- Job: keep dust and spray (IP63) out of a cable box on a welding robot's turntable, where a flat sheet cover closes it.
- Box rim and cover share one outline. Its corners, in mm from the robot's axis and the floor, are (-118, 184), (60, 184), (127, 238), (127, 305), (72, 322) and (-118, 322), each rounded to 5 mm.
- The rim is 7 mm wide.
- M5 cover screws stand at (-110, 314), (54, 314), (119, 266), (54, 192) and (-110, 192), in round bosses of 16 mm.
- A steel ring round each screw, 10 mm across and 2 mm high, holds the cover off the rim. The rings should stay with the cover when it is taken off.
- The cover is opened for service and closed again.
- 300 a year.

The rings fix the closed gap at 2 mm, so the seal has to be thicker than that and soft enough for a thin cover. Closed-cell foam, 3 mm thick, is squeezed by a third and soaks up no water.

It is a flat frame, laser-cut in one piece, which needs no die for 300 a year. The band is 6.5 mm wide: it stays 0.5 mm inside the outer edge and ends flush with the 7 mm rim inside, so it uses nearly the whole rim.

A band that narrow can't go round a screw. At each one it widens to a 17 mm pad over the boss, so the seal also runs on the inner side of the screw. The eye in the pad is 9.4 mm, 0.6 mm less than the ring. It grips the ring, which then comes off with the cover. One face is self-adhesive and sticks to the cover.

The model, in build123d:

```python
"""Side gasket, drawn flat as seen from outside the box: x from the robot's axis, y up from the floor. The upper face, z = 3, is the self-adhesive one."""

from collections import namedtuple
from build123d import *

Y = Vector(0, 1, 0)
COARSE = {3: 0.5, 4: 0.7, 5: 0.8, 6: 1, 8: 1.25, 10: 1.5, 12: 1.75, 20: 2.5}  # metric thread pitches
GASKET_T = 3
EYE_GRIP = 0.6  # what the eyes of the gaskets are smaller than their spacer rings
Holes = namedtuple("Holes", "spots way d depth pitch counterbore countersink reamed pilot", defaults=(0, None, 0, False, 0))  # pitch: tapped; pilot: drilled on to this depth


def tapped(spots, way, d, depth, pitch=None, pilot=0):
    pitch = pitch or COARSE[d]
    return Holes(spots, way, d, depth, pitch, pilot=pilot or depth + 2 * pitch)


TABLE_WALL = 7
SIDE_Y = -198
SIDE_BOX = [(-118, 184), (60, 184), (127, 238), (127, 305), (72, 322), (-118, 322)]
SIDE_SCREWS = [(-110, 314), (54, 314), (119, 266), (54, 192), (-110, 192)]
TABLE_SIDE = tapped([Vector(x, SIDE_Y, z) for x, z in SIDE_SCREWS], Y, 5, 10)


def outline(corners, plane=Plane.XY):
    """A polygon whose corners are (u, v) or (u, v, radius)."""
    if sum(a[0] * b[1] - a[1] * b[0] for a, b in zip(corners, corners[1:] + corners[:1])) < 0:
        corners = corners[::-1]
    with BuildSketch() as sketch:
        Polygon(*[c[:2] for c in corners], align=None)
        for u, v, *radius in corners:
            if radius and radius[0]:
                fillet(sketch.vertices().sort_by_distance((u, v, 0))[0], radius[0])
    return plane * sketch.sketch


def softened(corners, radius):
    return [(u, v, radius) for u, v in corners]


shape = outline(softened(SIDE_BOX, 5))
rim = TABLE_WALL
place = Plane.XZ.location
table = TABLE_SIDE

spots = [tuple(Plane(place).to_local_coords(p))[:2] for p in table.spots] if table else []
with BuildSketch() as opening:
    add(shape)
    offset(amount=-rim, kind=Kind.INTERSECTION)
    for spot in spots:
        with Locations(spot):
            Circle(table.d + 3.5, mode=Mode.SUBTRACT)
with BuildPart() as foam:
    with BuildSketch():
        add(shape)
        offset(amount=-0.5, kind=Kind.INTERSECTION)
        add(opening.sketch, mode=Mode.SUBTRACT)
        for spot in spots:
            with Locations(spot):
                Circle(table.d - EYE_GRIP / 2, mode=Mode.SUBTRACT)
    extrude(amount=GASKET_T)

result = foam.part
```
